This piece forms the upper half of one frame of a folding panel stand. It carries a padded rail and joins two removable legs. Heights are measured up the frame from its pivot axis.

- Rail centre line at 490 mm; leg centres 990 mm apart.
- Each leg enters from below with a spigot 21.5 mm in diameter before coating, its end at 257 mm. Below it, a 45° shoulder widens to the leg's 25 mm outside; the joint's seat is at 187 mm.
- An M8 bolt crosses each joint at 210 mm, square to the frame's plane.
- A foam sleeve with a 23.5 mm bore is pushed on from one end, round the corner. At least 750 mm of rail must be straight.
- Load: 735 N spread along the rail; up to 61 Nm in each arm at the cross bolt.
- Wet sanding, paint mist and knocks.
- The shop bends tube but doesn't weld.
- 40,000 a year.

One bent tube gives rail and arms without a weld. The spigot and shoulder point to 25 mm outside and a 22 mm bore: a 1.5 mm wall, flush with the leg, with room for the coating.

In S355 the rail sees at most 735 x 0.99 / 8 = 91 Nm. Over a section modulus of 614 mm³ that is 148 MPa, against a yield of 355. At the cross holes the modulus drops to about 360 mm³, so 61 Nm gives 170 MPa even if the spigot carries nothing.

Both corners have a 70 mm centre-line radius, 2.8 diameters, so one mandrel set bends them. This leaves 850 mm of straight rail and a corner the sleeve can pass.

The 8.5 mm holes are drilled in a jig after bending, 23 mm from each mouth and 210 mm from the bend, where the tube is still round. The mouths have a 0.5 mm outside chamfer. Powder coat protects the steel.

The model, in CadQuery:

```python
"""Top tube."""

import math

import cadquery as cq

TUBE_D = 25
WALL = 1.5  # one welded precision tube for top tubes and legs, its bore true within 0.2
FRAME_W = 990  # between the centres of the legs
RAIL_AT = 490
HOOK_AT = 210
SEAM_AT = 187
BOLT_HOLE = 8.5  # for M8
BEND_R = 70
END_CHAMFER = 0.5
SIDES = (-FRAME_W / 2, FRAME_W / 2)

path = (
    cq.Workplane("XZ")
    .moveTo(SIDES[0], SEAM_AT)
    .lineTo(SIDES[0], RAIL_AT - BEND_R)
    .tangentArcPoint((SIDES[0] + BEND_R, RAIL_AT), relative=False)
    .lineTo(SIDES[1] - BEND_R, RAIL_AT)
    .tangentArcPoint((SIDES[1], RAIL_AT - BEND_R), relative=False)
    .lineTo(SIDES[1], SEAM_AT)
    .wire()
)

tube = (
    cq.Workplane("XY", origin=(SIDES[0], 0, SEAM_AT))
    .circle(TUBE_D / 2)
    .circle(TUBE_D / 2 - WALL)
    .sweep(path)
)

# the outer edge of both ends
tube = (
    tube.faces("<Z")
    .edges()
    .filter(lambda e: e.Length() > math.pi * (TUBE_D - WALL))
    .chamfer(END_CHAMFER)
)

bolt_holes = (
    cq.Workplane("XZ")
    .pushPoints([(x, HOOK_AT) for x in SIDES])
    .circle(BOLT_HOLE / 2)
    .extrude(TUBE_D, both=True)
)

result = tube.cut(bolt_holes)
```
